Vacuum for a robot's gripper has to run down the middle of its last joint. I need the duct for that.

All heights are from the wrist's bend axis. The duct is bonded into a 14 mm long bush whose upper end lies 19 above the axis, and it stands still. From 7 to 60 below the axis it passes a shaft with a 5 mm bore that spins at 4000 rpm and must never touch it; from 67 to 78 it passes the gear's slow output, with the same bore. It ends in the tool flange, which turns slowly round it and seals on it with an O-ring for a 4 mm shaft, 1.5 mm cord, centred 79 below in a groove of 6.4 mm diameter. The flange is pushed on last, blind, and the ring mustn't be cut. Below the ring the way is 4.2 mm wide. The ejector draws up to 12 l/min. 600 a year.

The O-ring asks for 4 mm outside, and that leaves 0.5 mm all round inside the spinning shaft. Bright-drawn stainless capillary tube comes straight and smooth at this size, so the ring can run on it as bought. It is sawn to length.

A 0.5 mm wall leaves a 3 mm bore, or 7 mm². At 12 l/min the air moves at about 28 m/s, reckoned as free air.

The length is 101 mm: from 19 above the axis to 82 below. The last 1.1 mm is ground to a 15° cone that ends at 3.4 mm, so that the ring rides up as the flange is pushed on. Left sharp, the end could still cut it: in its groove the empty ring closes to 6.4 − 2 × 1.5 = 3.4 mm or a little less, so it would meet the cone's edge. The outer edge of that end therefore has a 0.2 mm radius, which brings the flat of the end down to 3.1 mm. The full diameter still reaches more than 1 mm past the ring. There is no flange or thread, because the bush holds the tube by bonding.

The model, in build123d:

```python
"""Vacuum tube. z = 0 is its upper end, 19 mm above the wrist's bend axis; z runs down the tube, to the cone."""

import math
from dataclasses import dataclass
from build123d import *

UP = (0, 0, 1)
PITCH = {2.5: 0.45, 3: 0.5, 4: 0.7, 5: 0.8, 6: 1, 8: 1.25}
RING_LEAD = 15  # degrees of the cone that an O-ring is pushed over, ISO 3601-2


@dataclass(frozen=True)
class Round:
    """A turned shape on z = 0: steps of (diameter, up to z); two diameters make a taper."""
    outside: tuple
    inside: tuple = ()
    edge: float = 0.5
    grooves: tuple = ()  # diameter, from, to
    threads: tuple = ()  # male, diameter, pitch, from, to


def ring_lead(rise):
    """The rise and the length of an O-ring's lead-in."""
    return rise, rise / math.tan(math.radians(RING_LEAD))


AIR_TUBE = 4
VACUUM_TUBE = 101
VACUUM_TUBE_WALL = 0.5
VACUUM_TUBE_LEAD = ring_lead(0.3)  # on the end that enters the ring in the tool flange
VACUUM_TUBE_BLEND = 0.2  # on that end's outer edge, which the empty ring meets first


def spun(points, at=(0, 0, 0), axis=UP):
    """A closed section of (radius, height), revolved."""
    return Plane(at, z_dir=axis).location * Solid.revolve(Face(Wire.make_polygon([(r, 0, z) for r, z in points])), 360, Axis.Z)


def drum(points, at=(0, 0, 0), axis=UP):
    return spun([(0, points[0][1]), *points, (0, points[-1][1])], at, axis)


def ring(outer, inner, z0, z1):
    return spun([(inner / 2, z0), (outer / 2, z0), (outer / 2, z1), (inner / 2, z1)])


def block(x, y, z):
    return Solid.make_box(*(abs(b - a) for a, b in (x, y, z)), Plane((min(x), min(y), min(z))))


def stairs(steps, start=0):
    """The (radius, z) corners of a list of steps."""
    points = []
    for d, end in steps:
        first, last = d if isinstance(d, tuple) else (d, d)
        points += [p for p in ((first / 2, start), (last / 2, end)) if p not in points[-1:]]
        start = end
    return points


def section(shape):
    """The outside and the inside of a turned shape, from z = 0 up, with square edges broken."""
    outside, inside = stairs(shape.outside), stairs(shape.inside or ((0, shape.outside[-1][1]),))
    loop, sides = [Vector(p) for p in outside + inside[::-1]], ([], [])
    for k, p in enumerate(loop):
        back, on = loop[k - 1] - p, loop[(k + 1) % len(loop)] - p
        edge = min(shape.edge, 0.5 * back.length, 0.5 * on.length)
        square = p.X > 2.05 and abs(back.dot(on)) < 1e-9 and on.cross(back).Z > 0 and edge >= 0.25
        sides[k >= len(outside)].extend((q.X, q.Y) for q in ((p + back.normalized() * edge, p + on.normalized() * edge) if square else (p,)))
    return sides[0], sides[1][::-1]


def drilled_depth(holes):
    return holes.depth + (3 * PITCH[holes.d] if holes.kind == "tap" and holes.blind else 0)


def cut(*groups):
    """Takes holes out of the piece that is being built."""
    for holes in groups:
        r = holes.d / 2
        mouth = [(holes.head[0] / 2, 0), (holes.head[0] / 2, -holes.head[1]), (r, -holes.head[1])] if holes.head else [(r + holes.lead, 0), (r, -holes.lead)] if holes.lead else [(r, 0)]
        core = [(r - PITCH[holes.d] / 2, z) for z in (-holes.depth, -drilled_depth(holes))] if holes.kind == "tap" and holes.blind else []
        add([drum([*mouth, (r, -holes.depth), *core], spot, holes.out) for spot in holes.spots], mode=Mode.SUBTRACT)


def take(*solids):
    for solid in solids:
        add(solid, mode=Mode.SUBTRACT)


def flat(distance, z0, z1):
    return block((distance, distance + 10), (-10, 10), (z0, z1))


def turned(shape, holes=(), flats=()):
    outside, inside = section(shape)
    with BuildPart() as piece:
        with BuildSketch(Plane.XZ):
            Polygon(*outside, *inside[::-1], align=None)
        revolve(axis=Axis.Z)
        take(*(ring(d + 4, d, z0, z1) for d, z0, z1 in shape.grooves), *(flat(*f) for f in flats))
        cut(*holes)
    return piece.part


rise, long = VACUUM_TUBE_LEAD

with BuildPart() as tube:
    add(turned(Round(((AIR_TUBE, VACUUM_TUBE - long), ((AIR_TUBE, AIR_TUBE - 2 * rise), VACUUM_TUBE)), ((AIR_TUBE - 2 * VACUUM_TUBE_WALL, VACUUM_TUBE),), 0)))
    fillet(tube.edges().group_by(Axis.Z)[-1].sort_by(SortBy.LENGTH)[-1], VACUUM_TUBE_BLEND)

result = tube.part
```
